Design the plate that carries a board camera and its tilt servo. Datum: the tilt axis, plate upright; x toward the pivot pin, y back, z up.

- Camera: 28 x 28 mm, 1.6 to 9 mm deep, 20 g, fitted without tools. Pinched in with up to 20 N.
- Servo, behind the plate: case y ±6.1, z −6.1 to 16.7. Ears' seating face at x −3.9, facing +x; 2.2 mm holes at y 0, z −8.7 and 19.3. Torque 0.22 N m.
- Pivot pin: 4.5 mm, x 17.4 to 19.6.
- Fork arms: from 15.1 mm out on both sides, reaching 5 mm ahead of the axis and running down and back.
- A fixed servo's (the pan servo's) front face is at y 12.1, its top at z −3.8. Its lead leaves that face at x 0, z −8.6.
- Travel: 60° up, 90° down. Stay within 39 mm of the axis.
- One side action in the tool; hand screwdrivers.
- 50,000 a year.

Two clips have to hold both a bare board and a 9 mm deep camera. Barbs 27.5 mm apart reach over the board; hooks at 9 mm close over the deep body. Each clip bends 1.1 mm as the camera enters, about 1.5 x 1.4 x 1.1/9² = 3% strain at its root. That points to nylon, so the plate is moulded in black PA6. Slots beneath the clips let the core form barbs and hooks, which saves the one side action for the cross holes and nut traps.

The plate is 1.9 mm thick, its back 6.8 mm ahead of the axis, clear of servo and arm tips. Below the axis it narrows to 26 mm and passes between the arms.

Two lugs take the servo's ears with M2 screws. Their nuts slide into 4.1 mm traps, so only the screw is turned. The lower lug loses a corner, which leaves 0.9 mm to the fixed servo when the camera looks straight down. An ear bored 4.8 mm turns on the pin.

The model, in CadQuery:

```python
"""Tilt plate."""

import math
import cadquery as cq

DRAFT = 2
SLOPE = math.tan(math.radians(DRAFT))
EDGE_R = 0.4
FIT = 0.1
LEAD_IN = 0.3
EJECTOR_D, MARK_SINK = 4, 0.1
SERVO_L = 22.8
SERVO_W = 12.2
SERVO_MID = (SERVO_L - SERVO_W) / 2
FLANGE_Z = 18.5
FLANGE_PITCH = 28
M2_CLEAR = 2.2
ARM_IN, ARM_OUT = 15.1, 17
BOSS_H = 0.4
SERVO_FLOAT = 0.5  # between the tilt servo's bottom and the pin arm
BACK_Y, PLATE_T = -6.8, 1.9
FACE_Y = BACK_Y - PLATE_T
PLATE_LEFT, PLATE_RIGHT, PLATE_TOP, PLATE_R = -16.2, 19.8, 30, 9
SHOULDER_LEFT, SHOULDER_RIGHT = 2, 1
TONGUE_LEFT, TONGUE_RIGHT, TONGUE_Z, TONGUE_R = -12.2, 13.8, -8, 1
CAMERA, BOARD_T = 28, 1.6  # the standard 28 x 28 camera board
SEAT_X, SEAT_Z = 1.3, 12.5
CLIP_Z, CLIP_W, CLIP_X, CLIP_H, CLIP_ROOT = 12.7, 15.2, 15.5, 11.3, 0.8
BARB, BARB_FROM, BARB_TO = 0.25, BOARD_T - 0.4, BOARD_T + 0.3  # reaches over a board that lies on the plate
SQUEEZE = 0.6  # how far each clip leans in over the camera's edge under its hook
HOOK_H, HOOK, HOOK_LAND, SLOT_W, SLOT_R = 9, 0.5, 0.9, 3.8, 0.6
LEDGE_Z, LEDGE_T, LEDGE_H, TOP_LEDGE_L, LOW_LEDGE_L, LOW_LEDGE_X = 16.7, 1.2, 1.8, 15, 7, -2.7
STOP_H = 1.2  # the ledges' inner flanks, which reach in to the board's edges
NOTCH_X, NOTCH_W, NOTCH_H, PRONG_W, PRONG_T, PRONG_H = 7.3, 3, 2.5, 2, 1.6, 3
LUG_T, LUG_R, LUG_ROOT_Z = 2, 2.3, 26.5
LUG_TIP_Y, CHEEK_L, CHEEK_H = 3, 2.6, 1
NUT_SEAT_W, NUT_SEAT_L, NUT_SEAT_OUT = 6.4, 8.4, 1.5
HEEL = 1.3
EAR_X, EAR_R, EAR_ROOT_Z, EAR_HOLE = ARM_OUT + BOSS_H + FIT, 4, 15.5, 4.8
INSERT_W = 6
PLATE_EJECTOR = (11.5, 24.5)
LUG_HOLES = [SERVO_MID + s * FLANGE_PITCH / 2 for s in (-1, 1)]
NUT_AF = 4
TILT_SERVO_X = ARM_IN - SERVO_FLOAT
LUG_X = TILT_SERVO_X - FLANGE_Z
SEAT_HALF, CLIP_GRIP = CAMERA / 2 + FIT, CAMERA / 2 - SQUEEZE
LUG_ROOT_T = LUG_T + (LUG_TIP_Y - BACK_Y) * SLOPE


def tangent(point, centre, radius, side):
    """Where a line from point touches a circle, on its left (1) or right (-1) as seen from the centre."""
    dx, dy = point[0] - centre[0], point[1] - centre[1]
    angle = math.atan2(dy, dx) + side * math.acos(radius / math.hypot(dx, dy))
    return centre[0] + radius * math.cos(angle), centre[1] + radius * math.sin(angle)


def across(y):
    """The workplane at y whose sketches read (x, z); it faces the front."""
    return cq.Workplane("XZ", origin=(0, y, 0))


def between_flanks(plane, low, high, y, way):
    """A large block whose two flanks stand at low and high at that y, and close in by the draft towards the front (-1) or the back (1)."""
    reach = 20
    lean = reach * SLOPE
    wide, narrow = y - way * reach, y + way * reach
    return (
        cq.Workplane(plane)
        .workplane(offset=-2 * reach)
        .polyline([(low - lean, wide), (high + lean, wide), (high - lean, narrow), (low + lean, narrow)])
        .close()
        .extrude(4 * reach)
    )


def plate_outline(y):
    """The plate's outline at y, drafted from its back."""
    inset = (BACK_Y - y) * SLOPE
    left, right, top, r = PLATE_LEFT + inset, PLATE_RIGHT - inset, PLATE_TOP - inset, PLATE_R - inset
    tongue_left, tongue_right, bottom, tongue_r = TONGUE_LEFT + inset, TONGUE_RIGHT - inset, TONGUE_Z + inset, TONGUE_R - inset
    return (
        across(y)
        .moveTo(tongue_left + tongue_r, bottom)
        .lineTo(tongue_right - tongue_r, bottom)
        .tangentArcPoint((tongue_right, bottom + tongue_r), relative=False)
        .lineTo(tongue_right, SHOULDER_RIGHT + inset)
        .lineTo(right, SHOULDER_RIGHT + inset)
        .lineTo(right, top - r)
        .tangentArcPoint((right - r, top), relative=False)
        .lineTo(left + r, top)
        .tangentArcPoint((left, top - r), relative=False)
        .lineTo(left, SHOULDER_LEFT + inset)
        .lineTo(tongue_left, SHOULDER_LEFT + inset)
        .lineTo(tongue_left, bottom + tongue_r)
        .tangentArcPoint((tongue_left + tongue_r, bottom), relative=False)
        .close()
        .val()
    )


def ejector(plane, at):
    """The shallow round that an ejector pin leaves in a face."""
    return plane.pushPoints([at]).circle(EJECTOR_D / 2).extrude(MARK_SINK)


def plate_marks():
    """What the mould leaves in the plate's back: an ejector's round, and the outline of the insert beside the upper lug."""
    foot = LUG_HOLES[1] - LUG_R
    outline = cq.Workplane("XY", origin=(LUG_X - EDGE_R - FIT - INSERT_W, BACK_Y - MARK_SINK, foot)).box(
        INSERT_W, MARK_SINK, LUG_ROOT_Z - foot, centered=False
    )
    return ejector(across(BACK_Y), PLATE_EJECTOR).union(outline)


def at_the_clips(section, height):
    """A section in (distance from the seat's middle, height over the plate's face) on both sides of the seat: as wide as a clip at that height, and drafted."""
    pair = cq.Workplane("XY", origin=(0, 0, CLIP_Z - CLIP_W))
    for side in (-1, 1):
        pair = pair.polyline([(SEAT_X + side * x, FACE_Y - h) for x, h in section]).close()
    flanks = between_flanks("ZY", CLIP_Z - CLIP_W / 2, CLIP_Z + CLIP_W / 2, FACE_Y - height, -1)
    return pair.extrude(2 * CLIP_W).intersect(flanks)


def hook_windows():
    """The slots at the clips' roots, carried on up to the hooks' undersides; they give the clips their barbs and their leaning inner faces."""
    outer = SEAT_HALF + (PLATE_T + BARB_FROM) * SLOPE
    inner = outer - SLOT_W
    windows = at_the_clips([(inner, -PLATE_T), (outer, -PLATE_T), (SEAT_HALF, BARB_FROM), (CAMERA / 2 - BARB, BARB_TO), (CLIP_GRIP, HOOK_H),
                            (inner + (PLATE_T + HOOK_H) * SLOPE, HOOK_H)], HOOK_H)
    return windows.edges("not |Z").filter(lambda e: abs(e.Center().x - SEAT_X) < inner + 1).fillet(SLOT_R)


def ledge(x, length, side):
    """A low ledge above (1) or below (-1) the camera, whose inner flank stops the board."""
    section = [(SEAT_HALF, 0), (LEDGE_Z, 0), (LEDGE_Z - LEDGE_H * SLOPE, LEDGE_H), (LEDGE_Z - LEDGE_T, LEDGE_H), (SEAT_HALF + STOP_H * SLOPE, STOP_H)]
    return (
        cq.Workplane("YZ", origin=(x - length, 0, 0))
        .polyline([(FACE_Y - h, SEAT_Z + side * z) for z, h in section])
        .close()
        .extrude(2 * length)
        .intersect(between_flanks("XY", x - length / 2, x + length / 2, FACE_Y, -1))
    )


def tab(x, y, z, radius, upper, lower):
    """The outline at x of a tab in (y, z), its round end about that point, rooted on the plate's back from upper to lower."""
    top, bottom = tangent((BACK_Y, upper), (y, z), radius, -1), tangent((BACK_Y, lower), (y, z), radius, 1)
    return (
        cq.Workplane("YZ", origin=(x, 0, 0))
        .moveTo(*top)
        .lineTo(BACK_Y, upper)
        .lineTo(BACK_Y, lower)
        .lineTo(*bottom)
        .threePointArc((y + radius, z), top)
        .close()
    )


def nut_seat(z):
    """The cut for the flat on the lug at that height; it runs out through the lug's edge away from the servo."""
    return (
        cq.Workplane("YZ", origin=(LUG_X + LUG_T, 0, z + math.copysign(NUT_SEAT_OUT, z)))
        .rect(NUT_SEAT_W, NUT_SEAT_L)
        .extrude(CHEEK_H)
    )


def lug(z, upper=None):
    """A lug for the tilt servo: flat where its ear seats, with a nut trap on its other side."""
    centre, flat = LUG_TIP_Y - LUG_R, (NUT_AF + FIT) / 2
    root = LUG_R + (centre - BACK_Y) * SLOPE
    blank = (
        tab(LUG_X, centre, z, LUG_R, upper or z + root, z - root)
        .moveTo(0, z)
        .circle(M2_CLEAR / 2)
        .extrude(LUG_ROOT_T + CHEEK_H)
    )
    part = blank.intersect(between_flanks("XY", LUG_X - LUG_T, LUG_X + LUG_ROOT_T, BACK_Y, 1)).cut(nut_seat(z))

    # The nut slides in between a cheek at the tip and a rib from the root, which hold its flats
    cheek = (
        cq.Workplane("YZ", origin=(LUG_X + LUG_T, flat + LUG_R / 2, z))
        .rect(LUG_R, CHEEK_L)
        .extrude(CHEEK_H)
        .intersect(blank)
    )
    rib_l = -BACK_Y - flat
    rib = (
        cq.Workplane("ZX", origin=(LUG_X + LUG_T, BACK_Y, z))
        .rect(CHEEK_L + 2 * rib_l * SLOPE, 2 * CHEEK_H + 2 * rib_l * SLOPE)
        .extrude(rib_l, taper=DRAFT)
    )
    return part.union(cheek).union(rib)


def heel_cut():
    """The corner that the lower lug loses, so that it swings clear of the pan servo and its lead."""
    z = TONGUE_Z - HEEL
    return (
        cq.Workplane("YZ", origin=(LUG_X, 0, 0))
        .polyline([(BACK_Y, z), (BACK_Y, z - LUG_R), (BACK_Y + LUG_R, z - LUG_R)])
        .close()
        .extrude(LUG_ROOT_T + CHEEK_H)
    )


plate = cq.Workplane(obj=cq.Solid.makeLoft([plate_outline(BACK_Y), plate_outline(FACE_Y)], True))
plate = plate.faces("<Y").edges().fillet(EDGE_R)

# Two clips with a lead-in: their barbs wedge a bare board onto the plate or pinch a deeper camera, and their hooks close over it
nose, tip = CLIP_GRIP - HOOK, CLIP_X - CLIP_H * SLOPE
plate = plate.union(
    at_the_clips([(nose, 0), (CLIP_X + CLIP_ROOT, 0), (CLIP_X - CLIP_ROOT * SLOPE, CLIP_ROOT), (tip, CLIP_H), (tip - HOOK_LAND, CLIP_H), (nose, HOOK_H + LEAD_IN)], 0)
)
plate = plate.faces("<Y").edges("|X").fillet(EDGE_R)
plate = plate.cut(hook_windows()).cut(plate_marks())

# Ledges above and below the camera, and the fork that takes its lead
plate = plate.union(ledge(SEAT_X, TOP_LEDGE_L, 1)).union(ledge(LOW_LEDGE_X, LOW_LEDGE_L, -1))
prongs = (
    cq.Sketch()
    .rarray(NOTCH_W + PRONG_W + 2 * FIT, 1, 2, 1)
    .rect(PRONG_W, PRONG_T)
    .reset()
    .vertices()
    .fillet(1.5 * EDGE_R)
    .reset()
)
fork = (
    cq.Workplane("XZ", origin=(NOTCH_X, FACE_Y, TONGUE_Z + 1.5 * EDGE_R + PRONG_T / 2))
    .placeSketch(prongs)
    .extrude(PRONG_H, taper=DRAFT)
    .faces("<Y")
    .edges()
    .fillet(EDGE_R)
)
notch = (
    cq.Workplane("ZX", origin=(NOTCH_X, FACE_Y, TONGUE_Z))
    .slot2D(2 * NOTCH_H, NOTCH_W)
    .extrude(PLATE_T, taper=DRAFT)
)
plate = plate.union(fork).cut(notch)

# Two lugs; the lower overhangs the plate's edge, and a gusset carries its heel on to that edge
low, high = LUG_HOLES
plate = plate.union(lug(high, LUG_ROOT_Z)).union(lug(low)).cut(heel_cut())
gusset = (
    cq.Workplane("YZ", origin=(LUG_X, 0, 0))
    .polyline([(BACK_Y, TONGUE_Z - HEEL), (BACK_Y, TONGUE_Z + FIT), (BACK_Y - HEEL - FIT, TONGUE_Z + FIT)])
    .close()
    .extrude(LUG_ROOT_T)
    .intersect(between_flanks("XY", LUG_X, LUG_X + LUG_ROOT_T, BACK_Y, -1))
)
plate = plate.union(gusset)

# Ear that turns on the yoke's pin
ear = (
    tab(EAR_X, 0, 0, EAR_R, EAR_ROOT_Z, SHOULDER_RIGHT)
    .moveTo(0, 0)
    .circle(EAR_HOLE / 2)
    .extrude(PLATE_RIGHT - EAR_X)
    .intersect(between_flanks("XY", EAR_X, PLATE_RIGHT, BACK_Y, 1))
)
plate = plate.union(ear)
roots = plate.edges("|Z").filter(lambda e: abs(e.Center().y - BACK_Y) < FIT / 2).vals()
inner_roots = [
    min(roots, key=lambda e: e.distance(cq.Vertex.makeVertex(x, BACK_Y, z)))
    for x, z in ((EAR_X, EAR_ROOT_Z / 2), (LUG_X, high), (LUG_X + LUG_T, LUG_ROOT_Z))
]
plate = plate.newObject(inner_roots).fillet(EDGE_R)

result = plate
```
